Bevel gearing pushes each key pinion of a chuck outward with about 380 N, and this part holds it in while letting it turn. Depths are from the chuck's back face. A recess 8.5 mm in diameter and 3.5 mm deep leads into an M5 thread, which breaks into the pinion's 20 mm bore at 12 mm. The pinion has a groove there, 3.8 mm wide, with its floor at 14 mm. A flange later covers the back face, so nothing may stand above it. It is fitted with a screwdriver; three to a chuck make 1,500 a year.

Its working end has to be a smooth pin that a gear can rub against, so a screw threaded to its end won't do. It is turned from free-cutting steel.

The tip is 3.5 mm in diameter, leaving 0.3 mm of play in the groove. It ends at 13.7 mm, 0.3 mm off the groove's floor, so tightening the screw can't jam the pinion. The M5 thread stops at 11 mm, before the bore. The 380 N then acts about 1.9 mm beyond it and bends the tip at roughly 170 MPa.

The 8 mm head is 3 mm high and seats on the recess floor, which sets the depth. It lies 0.5 mm below the back face, where the flange also traps it. A thread relief under the head lets it seat flat, and the screwdriver slot is 1.2 mm wide.

The model, in build123d:

```python
"""Retaining screw; its origin is under the head, 3.5 mm below the chuck's back face, and z runs out through the head."""

from build123d import *

RETAINER_HEAD = (8, 3)
RETAINER_THREAD = 7.5
RETAINER_TIP = (3.5, 10.2)
RETAINER_SLOT, RELIEF = (1.2, 1.4), (3.9, 1.3)  # screwdriver slot, and the groove behind an M5 thread
UP, DOWN = (Align.CENTER, Align.CENTER, Align.MIN), (Align.CENTER, Align.CENTER, Align.MAX)


def rod(d, z0, z1, mode=Mode.ADD):
    with Locations((0, 0, min(z0, z1))):
        Cylinder(d / 2, abs(z1 - z0), align=UP, mode=mode)


def spun(*corners, mode=Mode.ADD):
    """Revolves an outline of (diameter, z) corners about z."""
    with BuildSketch(Plane.XZ) as outline:
        Polygon(*[(d / 2, z) for d, z in corners], align=None)
    return revolve(outline.sketch, Axis.Z, mode=mode)


with BuildPart() as screw:
    rod(RETAINER_HEAD[0], 0, RETAINER_HEAD[1])
    spun((0, 0), (RELIEF[0], 0), (RELIEF[0], -RELIEF[1]), (5, -RELIEF[1]), (5, 0.75 - RETAINER_THREAD), (RETAINER_TIP[0], -RETAINER_THREAD),  # M5
         (RETAINER_TIP[0], -RETAINER_TIP[1]), (0, -RETAINER_TIP[1]))
    with Locations((0, 0, RETAINER_HEAD[1])):
        Box(RETAINER_HEAD[0], *RETAINER_SLOT, align=DOWN, mode=Mode.SUBTRACT)

result = screw.part
```
